This arm carries one motor of a folding drone. Origin: hinge axis, at the joint face of the cover that closes the arm from below; x toward the motor.

- Hinge: a fixed post, tapering from 6.17 mm to 5.96 mm at height 10.1, where the roof's seat lies. Swing 135° by hand, toward −y. Stops meet the flanks 3.1 mm from the centreline, 14 mm out folded and 9.8 mm out open.
- Motor: axis at x 65.6, mounting face at height 15.9, foot 15.4 mm across, two M1.6 screws along the arm on a 9 mm circle. Thrust 0.87 N.
- Three 0.7 mm wires go from the motor to the hub and leave round it, on the side toward which the arm opens.
- Cover: two 1.4 mm screws, 6.1 mm either side of the motor's axis; joint face there at height 3.5. Inside the pod a spigot on the cover stands 1 mm above that face, and the screws' bosses end on it.
- Folded, another pod passes 3.8 mm from the centreline at x 23.
- A guard hooks on a peg 2.4 mm wide, 1.4 mm out, 70° anticlockwise from x about the motor's axis.

It gets dropped. 100,000 a year.

Stiffness at low mass, and a wire to hide: that suggests an inverted channel, open toward the cover, in PA6-GF30. It is injection moulded and leaves the mould straight down.

The beam is 6.4 mm wide at the hinge, which clears the passing pod by about 0.6 mm, and flares to 8.4 mm only beyond x 30. Its sides are 1.2 mm and its roof 1.3 mm. Thrust bends it with 0.87 × 60 = 52 N mm; on a section modulus of about 50 mm³ that is 1 MPa, so falls govern and not flight.

The root is solid beside the hub, except for a notch through which the wires reach a sleeve 8.6 mm across and wrap round it. The bore tapers with the post and leaves 0.1 mm of play.

The motor stands on a 1.4 mm deck in a round pod, 19.8 mm across, with a 3 mm hole for the wires. Bosses for the cover's screws are tied to the pod's wall by ribs.

The model, in FreeCAD:

```python
"""Front left arm.

Heights are from the ground under the drone: the brief's datum lies at z = 34.1. The arm is drawn right-handed, opening toward +y, and mirrored at the end.
"""

import math

import FreeCAD as App
import Part
from FreeCAD import Vector

SIDES = (-1, 1)
WALL = 1.1  # of the pod
THIN = 1.0  # ribs
DRAFT = 1.0
STEEP = 0.6
PLAY = 0.2  # between mouldings that move
LEAD_IN = 0.3  # chamfer on bores and spigots
SMALL_BOSS = 3.2
FILLED_PILOT = 1.2  # for the cover's 1.4 mm screws in glass-filled nylon
FRONT_HINGE = (31.5, 99)
PIVOT = 6.2
PIVOT_PLAY = 0.1
HUB_R = 6.0
SLEEVE, WIRE_NOTCH = 8.6, 2.5  # the hub's core, and the wires' groove round it
COVER, POD_D, DECK = 1.4, 19.8, 1.4
ARM_ROOT, ARM_TIP, ARM_FLARE = 3.2, 4.2, 30  # half widths, and where the beam begins to widen
ARM_EDGE, ARM_BEND = 1.1, 20
ARM = dict(hinge=FRONT_HINGE, motor=(40.7, 34), hub=44.2, deck=50, side=1.2, roof=1.3, root=5.6, wire=-45, peg=(-70, 4.8),
           under=[(10, 32.7), (52, 36.2)], top=[(12, 44.2), (50, 45.5)])
WIRE_HOLE, WIRE_HOLE_R = 3.0, 6.9
POD_SCREW_R = 6.1
POD_SPIGOT = 1.0
PEG_WIDE, PEG_OUT = 2.4, 1.4  # takes a propeller guard; its direction and height stand with its arm
MOTOR_PCD = 9
MOTOR_SCREW = 1.6
BEARING_D = 4

FLAT = App.Placement()
ALONG_Y = App.Placement(Vector(0, 0, 0), App.Rotation(Vector(1, 0, 0), 90))  # sketches in (x, z), offsets in -y


def polar(r, angle, centre=(0, 0)):
    return centre[0] + r * math.cos(math.radians(angle)), centre[1] + r * math.sin(math.radians(angle))


def lean(high, draft=DRAFT):
    return abs(high) * math.tan(math.radians(draft))


def oblong(x0, x1, y0, y1, r=0):
    return [(x0, y0, r), (x1, y0, r), (x1, y1, r), (x0, y1, r)]


def corners(points):
    """Each corner of an outline, with the ways to its neighbours and its radius."""
    spots = [Vector(p[0], p[1], 0) for p in points]
    for k, here in enumerate(spots):
        back = (spots[k - 1] - here).normalize()
        on = (spots[(k + 1) % len(spots)] - here).normalize()
        yield here, back, on, (*points[k], 0)[2]


def inset(points, by):
    """An anticlockwise outline with every side moved inward."""
    moved = []
    for here, back, on, r in corners(points):
        left, right = Vector(back.y, -back.x, 0), Vector(-on.y, on.x, 0)
        spot = here + (left + right) * (by / (1 + left.dot(right)))
        moved.append((spot.x, spot.y, r and max(r - math.copysign(1, on.cross(back).z) * by, 0.3)))
    return moved


def outline(points, plane=FLAT, at=0):
    """A wire of straight sides and round corners, on a plane's offset."""
    runs, edges = [], []
    for here, back, on, r in corners(points):
        half = back.getAngle(on) / 2
        reach = r / math.tan(half)
        middle = here + (back + on).normalize() * (r / math.sin(half) - r)
        runs.append((here + back * reach, middle, here + on * reach))
    for run, following in zip(runs, runs[1:] + runs[:1]):
        if (run[0] - run[2]).Length > 1e-6:
            edges.append(Part.Arc(*run).toShape())
        edges.append(Part.LineSegment(run[2], following[0]).toShape())
    wire = Part.Wire(edges)
    wire.Placement = plane * App.Placement(Vector(0, 0, at), App.Rotation())
    return wire


def pad(points, start, end, draft=DRAFT, plane=FLAT):
    """Extrudes an outline from start to end; it narrows by the draft on its way."""
    if draft:
        return Part.makeLoft([outline(points, plane, start), outline(inset(points, lean(end - start, draft)), plane, end)], True, True)
    return Part.Face(outline(points, plane, start)).extrude(plane.Rotation.multVec(Vector(0, 0, end - start)))


def bosses(spots, d, start, end, draft=DRAFT):
    """Round bosses, d across at start and narrower by the draft at end."""
    high = end - start
    feet = [Vector(x, y, start) for x, y in spots]
    if draft:
        return [Part.makeCone(d / 2, d / 2 - lean(high, draft), high, foot) for foot in feet]
    return [Part.makeCylinder(d / 2, high, foot) for foot in feet]


def bores(spots, d, mouth, end, draft=STEEP):
    """Holes with a lead-in."""
    return bosses(spots, d, mouth, end, draft) + bosses(spots, d + 2 * LEAD_IN, mouth, mouth + 1.2 * LEAD_IN, 45)


long = math.dist(ARM["hinge"], ARM["motor"])
arm_under = ARM["under"][0][1]
under_pod = ARM["under"][1][1]
top = ARM["top"][0][1]


def above(line, lift=0):
    """All that lies above the arm's "under" or "top" line."""
    (x0, z0), (x1, z1) = ARM[line]
    return pad(inset([(-20, z0), (x0, z0, ARM_BEND), (x1, z1, ARM_BEND), (95, z1), (95, 80), (-20, 80)], lift), -25, 25, 0, ALONG_Y)


def beam_plan(wall=0):
    half = [(-wall * 2, ARM_ROOT), (ARM_FLARE, ARM_ROOT, 100), (long - 4, ARM_TIP)]
    return inset([(p[0], -p[1], *p[2:]) for p in half] + half[::-1], wall)


def arm_skin(walls=0):
    """Beam and pod of the arm with its cover, or the room so many walls inside them. The arm opens toward +y."""
    wall = walls * ARM["side"]
    body = pad(beam_plan(wall), arm_under + COVER - 2, arm_under + 26, STEEP)
    body = body.cut(above("top", -walls * ARM["roof"]))
    pod_top = ARM["deck"] - walls * DECK
    pod = bosses([(long, 0)], POD_D - 2 * walls * WALL, under_pod - 4, pod_top, STEEP)[0]
    if not wall:
        # square-edged beside the hub
        square = body.common(pad(oblong(-1, ARM["root"] + 0.5, -5, 5), top - ARM_EDGE, top + 1, STEEP))
        sides = [e for e in body.Edges if e.CenterOfMass.z > top - 0.1 and abs(e.Vertexes[0].X - e.Vertexes[-1].X) > 0.01]
        body = body.makeFillet(ARM_EDGE, sides).fuse(square).removeSplitter()
        pod = pod.makeFillet(0.5, [e for e in pod.Edges if e.BoundBox.ZMin > pod_top - 0.1])
    return body.fuse(pod).removeSplitter()


def post_d(z):
    return PIVOT - 2 * (z - arm_under) * math.tan(math.radians(STEEP))


def wire_notch():
    """The wires leave the channel under the root, on the side toward which the arm opens."""
    foot = arm_under + COVER
    return pad([(2, foot - 0.5), (HUB_R - 0.2, foot - 0.5), (HUB_R - 0.6, foot + WIRE_NOTCH, 1), (2, foot + WIRE_NOTCH)], -0.5, -ARM_ROOT - 1.5, 0, ALONG_Y)


def arm():
    """An inverted channel, from its hub to the pod that carries the motor."""
    hub, deck, root = [(0, 0)], ARM["deck"], ARM["root"]
    foot, pod_foot = arm_under + COVER, under_pod + COVER
    pod_screws = [(long, side * POD_SCREW_R) for side in SIDES]
    motor_screws = [(long + side * MOTOR_PCD / 2, 0) for side in SIDES]

    body = arm_skin().common(above("under", COVER))

    angle, high = ARM["peg"]
    peg_plane = App.Placement(Vector(long, 0, pod_foot), App.Rotation(Vector(0, 0, 1), angle))
    peg = pad(oblong(POD_D / 2 - 2, POD_D / 2 + PEG_OUT, -PEG_WIDE / 2, PEG_WIDE / 2, 1), 0, high, plane=peg_plane)
    peg = peg.makeFillet(0.7, [e for e in peg.Edges if e.BoundBox.ZMin > pod_foot + high - 0.1])
    body = body.fuse(peg).cut(arm_skin(1))

    for y, start in ((ARM_ROOT - 0.8, foot + WIRE_NOTCH), (-0.5, foot)):  # the root is solid, except for the wires' way
        body = body.fuse(pad(oblong(0, root, 0.8 - ARM_ROOT, y), start, top - ARM_EDGE, -STEEP))
    body = body.removeSplitter().cut(wire_notch())
    for sleeve in bosses(hub, SLEEVE, foot, foot + WIRE_NOTCH, 0) + bosses(hub, SLEEVE, foot + WIRE_NOTCH, ARM["hub"], STEEP):
        body = body.fuse(sleeve)
    body = body.removeSplitter()
    for bore in bores(hub, post_d(foot) + PIVOT_PLAY, foot, ARM["hub"]):
        body = body.cut(bore)

    for boss in bosses(pod_screws, SMALL_BOSS, pod_foot + POD_SPIGOT, deck - DECK, -STEEP):
        body = body.fuse(boss)
    for y0, y1 in ((POD_SCREW_R, POD_D / 2 - WALL + 0.1), (WALL - 0.1 - POD_D / 2, -POD_SCREW_R)):  # tie the bosses to the wall
        body = body.fuse(pad(oblong(long - THIN / 2, long + THIN / 2, y0, y1), pod_foot + POD_SPIGOT + PLAY, deck - DECK, -STEEP))
    body = body.removeSplitter()

    holes = bores(pod_screws, FILLED_PILOT, pod_foot + POD_SPIGOT, pod_foot + 6.8)
    holes += bosses(motor_screws, MOTOR_SCREW + 0.2, deck - DECK, deck, 0)
    holes += bosses([(long, 0)], BEARING_D, deck - DECK, deck, 0)
    holes += bosses([polar(WIRE_HOLE_R, ARM["wire"], (long, 0))], WIRE_HOLE, deck - DECK, deck, 0)
    for hole in holes:
        body = body.cut(hole)
    return body.removeSplitter()


result = arm().mirror(Vector(0, 0, 0), Vector(0, 1, 0))
Part.show(result)
```
